Under a folding arm of a toy quadcopter, one part must close the motor's channel, carry the rotor's lower bush, stand on the ground and hold the arm open or folded. From the rotor's axis at the motor's height (x outward, z up), the channel is 7.4 mm wide inside and ends in an 11.6 mm round chamber; the motor, 7 mm across, lies from x = −7.6 to −23.6, the bush (3 mm across, 2 long) starts at z = −4, the ground is at z = −26, and the arm offers 0.95 mm screw holes 8.3 mm out at 0 and ±130°, at z = −2.1, and at x = −32.5, z = −2. The hinge is at (−51, −3.5), where the body's face at z = −3.7 has radial notches 0.8 mm deep with 45° flanks, 2.85 to 5 mm from the pivot's axis, lying 25° off the arm toward its middle line at each end of the swing and 0.3 mm beyond, so that the tooth's flank keeps the arm on its stop; 200,000 a year.

Four jobs in one ABS moulding save a spring, a leg and their assembly. The trough cradles the motor along its whole length and reaches higher up its sides in two saddles, all set 0.04 mm tight so that the can doesn't rattle. A round floor 1.1 mm thick closes the chamber, and its boss holds the bush in a 2.97 mm seat. Ribs carry a landing from there out to the three screwed ears.

The leg is a tapered channel, open toward the hinge. It narrows from 6.6 to 5.2 mm toward the foot while its slot widens from 2.4 to 2.9 mm, so both faces leave the mould along the leg.

Toward the hinge runs a leaf 1.4 mm thick with a 45° tooth. Free, the tooth would stand 0.95 mm below the body's face. Between notches the leaf bends by that much over about 12.4 mm, a strain of 1.5 × 1.4 × 0.95 / 12.4² = 1.3%, which ABS bears for the moment of folding.

CAD program (CadQuery, mm):

```python
"""Front right motor cover."""

from math import cos, radians, sin, tan
import cadquery as cq

BOSS_DRAFT = 1
PLAY = 0.15  # each side of a running fit
SLIP = 0.1  # each side of a piece that is laid in
PRESS = 0.99  # of the diameter: a plain seat, as tight as plastic bears for good
SCREW_HOLE = 1.4
LEAF_T, LEAF_ROOT_X, LEAF_ANGLE, LEAF_TIP_W, LEAF_WAIST_R = 1.4, -35.2, 25, 3.2, 5.8
TOOTH_RADII, TOOTH_LAND, TOOTH_FREE = (3.1, 4.3), 0.3, 0.95  # flanks of 45 degrees; free, it would stand so far below the lug's face
FRONT = dict(fork_z=22.3, motor_z=26, length=51, offset=3.5)
ARM_WALL = 1.1
BEAM_W = 9.6
BEAM_LOW = -3.4
VENTS_X = (-24.3, -20.5, -16.7)
VENT_W = 1.7
VENT_H = 1.4
VENT_SHALLOW = 1.3
POD_D = 13.6
POD_BORE = 11.6
POD_LOW = -5.1
EAR_D = 3.5
EAR_R = 8.3
EAR_ANGLES = (0, 130, -130)
EAR_SEAM = -2.1
EAR_T = 1.3
EAR_NECK = 2.4
EAR_GROOVE = 0.2
COVER_SCREW_X, TROUGH_END_X, TROUGH_TOP, TROUGH_LOW = -32.5, -28, -2.25, -4.6
LEG_OUT, LEG_IN, LEG_TIP_IN, LEG_W, LEG_TIP_W = 2.7, -3.4, 0.1, 6.6, 5.2
MOTOR_D = 7
SADDLES_X = (-10, -22.4)
MOTOR_PINCH = 0.04
BUSH_D, BUSH_L, BUSH_PROUD, LOWER_BUSH_Z, BUSH_BOSS_D = 3, 2, 0.4, -4, 5.2
COVER_SEAT_Z = BEAM_LOW + LEAF_T


def slope(angle):
    return tan(radians(angle))


def polar(r, angle):
    return r * cos(radians(angle)), r * sin(radians(angle))


def both_sides(half):
    """A whole outline from its half at +x."""
    return [*half, *((-x, y) for x, y in reversed(half))]


def block(x0, x1, width, z0, z1):
    """A block centred on the beam's axis."""
    return cq.Workplane("XY", origin=((x0 + x1) / 2, 0, z0)).rect(x1 - x0, width).extrude(z1 - z0)


def disc(d, z0, z1):
    return cq.Workplane("XY", origin=(0, 0, z0)).circle(d / 2).extrude(z1 - z0)


def boss(spots, d, z0, z1, draft):
    """Round bosses or holes of diameter d at z0, which narrow by the draft toward z1."""
    h = abs(z1 - z0)
    way = cq.Vector(0, 0, 1 if z1 > z0 else -1)
    cone = cq.Solid.makeCone(d / 2, d / 2 - h * slope(draft), h, cq.Vector(0, 0, z0), way)
    return cq.Workplane("XY").pushPoints(spots).eachpoint(lambda loc: cone.moved(loc))


def detent_leaf():
    """Runs under the neck to the knuckle; drawn free, so its tooth stands 0.45 into the notch's flank."""
    half = BEAM_W / 2 - ARM_WALL - SLIP - PLAY
    # From the hinge along the detent's leaf.
    frame = cq.Location((-FRONT["length"], -FRONT["offset"], 0), (0, 0, 1), LEAF_ANGLE)
    tip = [
        (frame * cq.Location((r, side * LEAF_TIP_W / 2, 0))).toTuple()[0][:2]
        for r, side in ((LEAF_WAIST_R, -1), (TOOTH_RADII[0], -1), (TOOTH_RADII[0], 1), (LEAF_WAIST_R, 1))
    ]
    leaf = (
        cq.Workplane("XY", origin=(0, 0, BEAM_LOW))
        .polyline([(LEAF_ROOT_X, -half), *tip, (LEAF_ROOT_X, half)])
        .close()
        .extrude(LEAF_T)
    )
    tip_z = FRONT["fork_z"] - FRONT["motor_z"] - TOOTH_FREE
    tooth = (
        cq.Workplane("YZ", origin=(TOOTH_RADII[0], 0, 0))
        .polyline(both_sides([(TOOTH_LAND / 2, tip_z), (TOOTH_LAND / 2 + BEAM_LOW - tip_z, BEAM_LOW)]))
        .close()
        .extrude(TOOTH_RADII[1] - TOOTH_RADII[0])
    )
    return leaf.union(cq.Workplane(obj=tooth.val().moved(frame)))


def leg_section(z, inner, outer, width, web, thinner=0):
    half, hollow = width / 2, LEG_TIP_W / 2 - ARM_WALL - 0.3 + thinner / 2
    return (
        cq.Workplane("XY", origin=(0, 0, z))
        .moveTo(inner, -half)
        .lineTo(outer - 1, -half)
        .radiusArc((outer, 1 - half), -1)
        .lineTo(outer, half - 1)
        .radiusArc((outer - 1, half), -1)
        .lineTo(inner, half)
        .lineTo(inner, hollow)
        .lineTo(outer - web, hollow)
        .lineTo(outer - web, -hollow)
        .lineTo(inner, -hollow)
        .close()
        .val()
    )


def right_cover():
    """Closes the beam and the pod from below, cradles the motor and carries the lower bush and the hinge's detent."""
    half = BEAM_W / 2 - ARM_WALL - SLIP
    trough_start = -POD_D / 2 + 2
    cover = (
        cq.Workplane("YZ", origin=(TROUGH_END_X, 0, 0))
        .polyline(both_sides([(half - 1.7, TROUGH_LOW), (half, BEAM_LOW), (half, TROUGH_TOP)]))
        .close()
        .extrude(trough_start - TROUGH_END_X)
        .union(block(LEAF_ROOT_X, TROUGH_END_X, 2 * half, BEAM_LOW, COVER_SEAT_Z))
        .union(detent_leaf())
    )
    for x in SADDLES_X:
        cover = cover.union(block(x - 0.6, x + 0.6, 2 * (half - 0.15), TROUGH_TOP, -1.7))
    cover = cover.union(block(-POD_D / 2, trough_start, 2 * half, POD_LOW, BEAM_LOW))

    motor = (
        cq.Workplane("YZ", origin=(TROUGH_END_X + 1, 0, MOTOR_PINCH))
        .circle(MOTOR_D / 2)
        .extrude(-TROUGH_END_X - 1)
    )
    # three notches in each long edge
    vent_y = BEAM_W / 2 - VENT_SHALLOW - 0.6 + VENT_W / 2
    vents = [(x, side * vent_y) for x in VENTS_X for side in (1, -1)]
    cover = cover.cut(motor).cut(boss(vents, VENT_W, POD_LOW - 1, BEAM_LOW + VENT_H, BOSS_DRAFT))

    bush_top = LOWER_BUSH_Z + BUSH_L - BUSH_PROUD
    cover = cover.union(disc(POD_BORE - 2 * SLIP, POD_LOW, LOWER_BUSH_Z))
    cover = cover.union(boss([(0, 0)], BUSH_BOSS_D, LOWER_BUSH_Z, bush_top, BOSS_DRAFT))
    rib_x, neck_x = POD_D / 2 - 2.9, POD_D / 2 - 0.7
    for angle in EAR_ANGLES:
        for piece in (
            block(rib_x - 2, rib_x + 2, ARM_WALL, LOWER_BUSH_Z, bush_top - 0.1),  # ribs that carry a landing from the floor to the ears
            block(neck_x - 0.65, neck_x + 0.65, EAR_NECK, POD_LOW, EAR_SEAM),
            block(EAR_R - 2, EAR_R, EAR_NECK, EAR_SEAM - EAR_T, EAR_SEAM),
        ):
            cover = cover.union(piece.rotate((0, 0, 0), (0, 0, 1), angle))
    cover = cover.cut(disc(BUSH_D * PRESS, LOWER_BUSH_Z, 0))
    cover = cover.cut(boss([(0, 0)], BUSH_D * PRESS + 0.6, bush_top, bush_top - 0.35, 45))

    ears = [polar(EAR_R, angle) for angle in EAR_ANGLES]
    groove_d = EAR_D - 2 * (EAR_T - EAR_GROOVE) * slope(BOSS_DRAFT)
    cover = (
        cover.union(boss(ears, EAR_D, EAR_SEAM - EAR_T, EAR_SEAM - EAR_GROOVE, BOSS_DRAFT))
        .union(boss(ears, groove_d, EAR_SEAM - EAR_GROOVE, EAR_SEAM, 45))  # the seam shows as a groove
        .cut(boss([*ears, (COVER_SCREW_X, 0)], SCREW_HOLE + 0.05, COVER_SEAT_Z, BEAM_LOW, BOSS_DRAFT))
    )

    # a tapered channel, open toward the hinge
    leg = cq.Solid.makeLoft(
        [
            leg_section(POD_LOW, LEG_IN, LEG_OUT, LEG_W, 1.6),
            leg_section(-FRONT["motor_z"], LEG_TIP_IN, LEG_OUT - 0.25, LEG_TIP_W, 1.1, 0.5),
        ],
        True,
    )
    return cover.union(cq.Workplane(obj=leg))


result = right_cover()
```
